Each drive wheel's housing slides up and down on two upright posts; four per robot make 800 a year.

Heights are from the top of the 6 mm base plate. The post stands in a reamed 9 mm hole, and an M6 screw with a 3 mm washer comes up from below. The housing has bronze bushes of 12 mm bore, which travel between 3 and 64 mm. Above them a coil spring pushes up against a steel cap. The cap is bored 12.2 mm, then 8.5 mm from an inner shoulder that normally sits at 105 mm. Its top is at 108 mm. An M8 lock nut with a 1.6 mm washer holds it down and must be able to lower it by 2 mm, to a firm stop.

A leaning robot puts 300 N on the tyre, 37 mm outside the posts, and the two share that moment. The post must not turn while either thread is tightened.

Straightness and a good sliding surface matter most here, so the post is turned from C45 and blackened. The sliding part is 11.92 mm in diameter, 0.08 mm under the bush.

It is 103 mm long and ends in a shoulder. The cap normally floats 2 mm above that, and meets it steel on steel when the nut is run right down. An M8 stud, 24 mm long, takes the nut. Its last 6 mm have flats 6 mm apart for a spanner, clear above the nut.

At the foot, an 8.98 mm pilot locates the post in the reamed hole. It is 5 mm long in a 6 mm plate, so the screw clamps the shoulder and not the pilot. The M6 thread is 16 mm deep.

The moment is 300 × 37 / 2 = 5.6 N m. Where the M6 hole hollows the post, that gives about 36 N/mm².

The part in CadQuery (millimetres):

```python
"""Guide post."""

import cadquery as cq

POST_D = 11.92
POST_L = 103
POST_STUD = 24
POST_TAP = 16
PILOT, POST_FLATS = (9, 5), (6, 6)  # a post's foot stands in a reamed hole; a spanner holds it by the end of its stud
PITCH = {3: 0.5, 4: 0.7, 5: 0.8, 6: 1, 8: 1.25}
TAP_DRILL = {3: 2.5, 4: 3.3, 5: 4.2, 6: 5, 8: 6.8}
SLIP = 0.02


def revolved(profile):
    """A turned piece from its half section: (radius, z)."""
    return cq.Workplane("XZ").polyline(profile).close().revolve(360, (0, 0, 0), (0, 1, 0))


def stud_profile(z, length):
    """An M8 stud with its relief, on a shoulder at z."""
    return [(0, z), (3.1, z), (3.1, z + 2.65), (4, z + 2.65), (4, z + length - 1), (3, z + length), (0, z + length)]


def tapped_profile(d, depth):
    """A blind tapped hole from z = 0 upward, drilled three pitches deeper."""
    core, drilled_to = TAP_DRILL[d] / 2, depth + 3 * PITCH[d]
    return [(0, 0), (d / 2, 0), (d / 2, depth), (core, depth), (core, drilled_to), (0, drilled_to + 0.6 * core)]


def post_profile():
    r, pilot = POST_D / 2, (PILOT[0] - SLIP) / 2
    return [(pilot - 0.3, -PILOT[1]), (pilot, 0.3 - PILOT[1]), (pilot, 0), (r - 0.2, 0), (r, 0.2), (r, POST_L - 0.6), (r - 0.6, POST_L)]


flats = (
    cq.Workplane("XY", origin=(0, 0, POST_L + POST_STUD))
    .pushPoints([(0, s * (POST_FLATS[0] + POST_D) / 2) for s in (1, -1)])
    .box(POST_D, POST_D, 2 * POST_FLATS[1])
)

post = (
    revolved([(0, -PILOT[1]), *post_profile(), (0, POST_L)])
    .union(revolved(stud_profile(POST_L, POST_STUD)))
    .cut(revolved(tapped_profile(6, POST_TAP)).translate((0, 0, -PILOT[1])))
    .cut(flats)
)

result = post
```
